- Driven forward by air, it spreads two jaw tails and so closes a gripper.
- Datum: centre of the gripper's rear face, y forward.
- Cylinder: 11 mm bore, rear stop at y = 4.8, front stop at y = 25.94. From y = 16 its sides are open, and the seal must not reach that far.
- Jaw tails: cams of 12 mm radius. Their centres are at x = ±14.95, y = 21.84 with the jaws open, and x = ±17, y = 23.2 closed. The force ratio should stay nearly even, and the wedge must not lock.
- Lip seal: 8 x 11 x 2.1 mm.
- Return spring: 5.2 mm outside, pushing rearward with up to 9 N from the front stop. It needs 12 mm of length when closed.
- Air: 0.5 MPa, at times 0.8 MPa (76 N). About 3 million strokes a year, greased.
- 3,000 a year.

An even force ratio calls for a slope that changes little. The nose is an arc of 40 mm radius, from 13° at the full diameter to 22° at the 7.1 mm tip. It meets the cams at 21° open and 14° closed, steep enough to slide back. The force ratio is not nearly even, though: about the jaw pivots at x = ±10, y = 31.5, each newton of push gives a jaw 15.0 N mm open and 20.6 N mm closed without friction, 38% more. A straight cone would even it, but its contact would move 17 - 14.95 = 2.05 mm in radius and the nose has only 1.93 mm, so the cams must be redrawn together with the nose before the piston is made.

With that nose the piston is 13.24 mm long and travels 25.94 - 4.8 - 13.24 = 7.9 mm. The seal groove lies close to the rear end, so at full stroke it ends at y = 15.6, 0.4 mm before the side openings. The 10.95 mm guide runs over the rear 7.1 mm.

The return spring lies inside a 5.4 mm hole that leaves a 0.8 mm floor. The hollow gives it 12.4 mm at full stroke and leaves 0.85 mm of wall at the tip.

The cams press on small spots, so the piston is 420 stainless, turned in one chucking, hardened and ground.

The model, in FreeCAD:

```python
"""Plain piston.

Origin in the middle of the piston's own rear face, z forward. With the jaws open that face stands at y = 4.8 in the gripper.
"""

import FreeCAD as App
import Part
from FreeCAD import Vector
from math import acos, cos, radians, sin, sqrt

PISTON_PLAY = 0.05  # on the diameter
CAP_LENGTH = 4.8
CUP_SECTION = 1.5  # lip seal of the pistons
CUP_GROOVE_Z, CUP_GROOVE_WIDTH = 0.6, 2.3
RIM_CHAMFER = 0.15  # on the narrow lands of caps and pistons
RETURN_PLAY, RETURN_BASE = 0.2, 0.8  # the return spring lies in the hollow piston and in a recess of the web

pivot_x = 10
bore, nose_r, return_d = 11, 40, 5.2  # the piston's nose is an arc of that radius
cam_centre, cam_r = (7, -8.3), 12
pivot_y, swing = 31.5, 13
tip_d, tip_angle = 7.1, 22


def turned(point, angle):
    """A point turned about the origin."""
    x, y = point
    return x * cos(radians(angle)) - y * sin(radians(angle)), x * sin(radians(angle)) + y * cos(radians(angle))


def nose_centre():
    """(r, z) of the centre of the piston's nose arc, with z from the tip."""
    angle = radians(tip_angle)
    return tip_d / 2 - nose_r * cos(angle), -nose_r * sin(angle)


def piston_tip(opening):
    """Where the piston's tip stands when the jaws are open by so many degrees: the arcs of nose and cam touch."""
    r, z = nose_centre()
    x, y = turned(cam_centre, -opening)
    return pivot_y + y - sqrt((nose_r + cam_r) ** 2 - (pivot_x + x - r) ** 2) - z


piston_length = round(piston_tip(swing) - CAP_LENGTH, 2)  # the cap is the piston's rear stop
pocket_d = return_d + RETURN_PLAY
piston_d = bore - PISTON_PLAY


def piston_nose(steps=2):
    """(r, z) at even steps along the nose's arc, from the full diameter to the tip."""
    r, z = nose_centre()
    start, end = acos((piston_d / 2 - r) / nose_r), radians(tip_angle)
    angles = [start + (end - start) * k / steps for k in range(steps + 1)]
    return [(r + nose_r * cos(a), piston_length + z + nose_r * sin(a)) for a in angles]


groove_d = bore - 2 * CUP_SECTION

nose = piston_nose()
r, z0, z1 = piston_d / 2, CUP_GROOVE_Z, CUP_GROOVE_Z + CUP_GROOVE_WIDTH
points = [nose[-1], (0, piston_length), (0, 0), (r - RIM_CHAMFER, 0), (r, RIM_CHAMFER), (r, z0),
          (groove_d / 2, z0), (groove_d / 2, z1), (r, z1), nose[0]]
outline = Part.makePolygon([Vector(x, 0, z) for x, z in points])
arc = Part.Arc(*[Vector(x, 0, z) for x, z in nose]).toShape()
profile = Part.Face(Part.Wire(outline.Edges + [arc]))
piston = profile.revolve(Vector(0, 0, 0), Vector(0, 0, 1), 360)
pocket = Part.makeCylinder(pocket_d / 2, piston_length - RETURN_BASE, Vector(0, 0, RETURN_BASE))

result = piston.cut(pocket)
Part.show(result)
```
